Two equal straps hold a 21 kg battery pack, 316 mm wide, 224 mm long and 135 mm high, down on the floor of a dry hull while the robot takes jolts of 3 g. Each crosses the pack's width 70 mm from the middle of its length and is fixed to two posts, 14 mm high with M5 threads, that stand 177 mm either side of the centre line; 5 mm foam pads, to be squeezed to 3.4 mm, lie at the pack's sides and on its top, there centred 120 mm from the centre line. Sunk handles take the middle 100 mm of the pack's length, cables cross from 142 mm above the floor, the hull's walls are 192 mm from the centre line, and the yearly need is 240.

A bent strip with four bends follows the pack and ends in two feet on the posts. Inside, it is 322.8 mm wide and 138.4 mm high, which squeezes the foam to 3.4 mm when the screws are down. Its top, at 141.4 mm, just passes under the cables.

A jolt lifts with 21 × 9.81 × 3 = 618 N, so each end of a strap takes 155 N. The top pads press 41 mm in from the legs, and taken as simply supported the strip bends with 6.4 Nm. At 30 × 3 mm that is 142 MPa, safe for S235; on the same sum 2 mm would reach 320 MPa and yield.

The 30 mm width leaves 5 mm to the handles, so the straps don't cover them. Laser cutting and bending need no tool of their own, and zinc plating is enough in a dry hull.

The part in FreeCAD (millimetres):

```python
"""Pack strap."""

import FreeCAD as App
import Part
from FreeCAD import Vector

SIDES = (1, -1)
CLEAR = {3: 3.4, 4: 4.5, 5: 5.5, 6: 6.6, 8: 9, 10: 11, 12: 13.5, 16: 16.5}
POST_H = 14
PACK_W = 316
PACK_H = 135
CUSHION_GAP = 3.4
STRAP_X = 177
STRAP_W = 30
STRAP_T = 3


def round_bends(shape, points, radius):
    """Round the edges along x that pass through the given (y, z) points."""
    centres = [Vector(0, y, z) for y, z in points]
    edges = [e for e in shape.Edges if any(e.CenterOfMass.distanceToPoint(c) < 1e-4 for c in centres)]
    return shape.makeFillet(radius, edges)


leg, top, toe, foot = PACK_W / 2 + CUSHION_GAP, PACK_H + CUSHION_GAP, STRAP_X + 10, POST_H

# The metal lies left of the path
path = [(-toe, foot), (-leg, foot), (-leg, top), (leg, top), (leg, foot), (toe, foot)]
outer_leg, outer_top, outer_foot = leg + STRAP_T, top + STRAP_T, foot + STRAP_T
back = [(toe, outer_foot), (outer_leg, outer_foot), (outer_leg, outer_top),
        (-outer_leg, outer_top), (-outer_leg, outer_foot), (-toe, outer_foot)]
points = [Vector(-STRAP_W / 2, y, z) for y, z in path + back]
strap = Part.Face(Part.makePolygon(points + points[:1])).extrude(Vector(STRAP_W, 0, 0))

# Bends of inside radius STRAP_T
inside = [(side * y, z) for side in SIDES for y, z in ((leg, top), (outer_leg, outer_foot))]
outside = [(side * y, z) for side in SIDES for y, z in ((outer_leg, outer_top), (leg, foot))]
strap = round_bends(strap, inside, STRAP_T)
strap = round_bends(strap, outside, 2 * STRAP_T)

for side in SIDES:
    strap = strap.cut(Part.makeCylinder(CLEAR[5] / 2, STRAP_T, Vector(0, side * STRAP_X, foot)))

result = strap
Part.show(result)
```
